- Holds the left lens of a pair of spectacles, and carries the bridge, the side and a nose pad. An optician must be able to open it to change the lens.
- Datum: lens centre, on a 130 mm sphere that the rim follows.
- Lens edge: a 120° ridge pointing square to the lens's axis. Its outermost points are 25.0 mm outward at 3.2 up, 25.0 toward the nose at 4.2 up, and 16.25 up and down at 1.0 toward the nose.
- Two lock halves, drawn together by a screw, sit on the rim's back and outer face. They butt at 25.1 outward, 0.2 down.
- Collars with 2 mm necks join the outer face at 24.7 outward, 6.2 up, and at 25.1 toward the nose, 6.1 up. A pad arm joins the back at 22.4 toward the nose, 5.0 down.
- Loads: about 45 N round the lens; 65 N mm of twist at a collar.
- Sweat, -10 to 40 °C. 20,000 a year.
- The shop's bender takes only plain wire.

The rim has to open, grip a ridge and take welds on two faces. I use cold-drawn 316 stainless flat wire, 2 mm wide and 1 mm thick, which stands sweat and welds cleanly.

Since the bender takes no grooved wire, the plain wire is bent first, to tangent arcs on the 130 mm sphere, and the groove is milled afterwards. It is 0.5 mm deep at 120°, so its mouth takes 1.73 mm of the 2 mm width and 0.5 mm of steel is left behind it. That section is about 1.5 mm², so 45 N gives some 30 MPa of plain tension.

I lean the section 9° against the sphere, which keeps the groove close to square with the lens's axis, as the ridge is. The split lies where the lock halves butt. Its ends stay 0.1 mm apart when they do, so the lock stops the travel and the rim's ends never touch. Corners are rounded to 0.2 mm.

The part in FreeCAD (millimetres):

```python
"""Left rim."""

import FreeCAD as App
import Part
from FreeCAD import Vector
from math import acos, atan2, cos, radians, sin, tan

BASE_R = 130  # base curve of 4.5 dioptres
TEMPORAL, TOP, NASAL, BOTTOM = (25.7, 3.2), (-1, 16.8), (-25.7, 4.2), (-1, -16.8)  # outermost points of the oval
RIM_W, RIM_H, RIM_R = 2.0, 1.0, 0.2
GROOVE, BEVEL = 0.5, 120  # V groove for the standard edger's bevel; it is milled, where eyewire is rolled with it
RIM_LEAN = 9  # against the base curve, so that the groove lies square to the lens's axis as the bevel does
SPLIT_AT, SPLIT_GAP = 3.4, 0.1  # below the temporal point; the rim's ends stay this far apart when the lock's faces butt


def on_sphere(point):
    """A point of the flat oval on the base curve. This projection keeps arcs round and tangent."""
    k = 1 / (1 + (point.Length / (2 * BASE_R)) ** 2)
    return Vector(k * point.x, k * point.y, 2 * BASE_R * (k - 1))


def quarter(side, crown):
    """A quarter ellipse from a side point of the oval to its top or bottom, as three tangent arcs."""
    centre = Vector(crown[0], side[1], 0)
    to_side, to_crown = Vector(*side) - centre, Vector(*crown) - centre
    w, h = to_side.Length, to_crown.Length
    radii = (h * h / w, (w + h) / 2, w * w / h)
    first, last = centre + to_side * (1 - radii[0] / w), centre + to_crown * (1 - radii[2] / h)
    a, b, span = radii[1] - radii[0], radii[2] - radii[1], last - first
    heading = atan2(span.y, span.x)
    swing = acos((a * a + span.Length**2 - b * b) / (2 * a * span.Length))
    middle = min(
        (first + Vector(cos(heading + turn), sin(heading + turn), 0) * a for turn in (swing, -swing)),
        key=lambda p: (p - centre).Length,
    )
    ends = [
        Vector(*side),
        middle + (first - middle) * (radii[1] / a),
        last + (middle - last) * (radii[2] / b),
        Vector(*crown),
    ]
    return [
        [on_sphere(p) for p in (start, c + ((start + end) * 0.5 - c).normalize() * r, end)]
        for start, end, c, r in zip(ends, ends[1:], (first, middle, last), radii)
    ]


def piece(arc, start, end):
    """The piece of an arc between two lengths along it."""
    return Part.Arc(
        *[arc.value(arc.parameterAtDistance(d, arc.FirstParameter)) for d in (start, (start + end) / 2, end)]
    )


def rim_path():
    """The middle of the rim's outer face, from the split downward and round."""
    arcs = []
    for side, crown, step in ((TEMPORAL, BOTTOM, 1), (NASAL, BOTTOM, -1), (NASAL, TOP, 1), (TEMPORAL, TOP, -1)):
        arcs += [Part.Arc(*points[::step]) for points in quarter(side, crown)[::step]]
    first, *others = arcs
    pieces = [
        piece(first, SPLIT_AT + SPLIT_GAP / 2, first.length()),
        *others,
        piece(first, 0, SPLIT_AT - SPLIT_GAP / 2),
    ]
    return [arc.toShape() for arc in pieces]


def seat(edge):
    """The section's plane at the start of an edge of the path: x outward, y forward, normal along the rim."""
    point, run = edge.valueAt(edge.FirstParameter), edge.tangentAt(edge.FirstParameter)
    outward = (point - Vector(0, 0, -BASE_R)).cross(run)
    return App.Placement(point, App.Rotation(outward, run.cross(outward), run, "ZXY"))


mouth = GROOVE * tan(radians(BEVEL / 2))
section = Part.makePlane(
    RIM_H - 2 * RIM_R, RIM_W - 2 * RIM_R, Vector(RIM_R - RIM_H, RIM_R - RIM_W / 2, 0)
).makeOffset2D(RIM_R)
groove = Part.makePolygon(
    [
        Vector(GROOVE - RIM_H, 0, 0),
        Vector(-RIM_H, mouth, 0),
        Vector(-RIM_H, -mouth, 0),
        Vector(GROOVE - RIM_H, 0, 0),
    ]
)
section = section.cut(Part.Face(groove))

path = rim_path()
lean = App.Placement(Vector(0, 0, 0), App.Rotation(Vector(0, 0, 1), RIM_LEAN))
section.Placement = seat(path[0]).multiply(lean)
rim = Part.Wire(path).makePipeShell([section.Faces[0].OuterWire], True, False)

result = rim
Part.show(result)
```
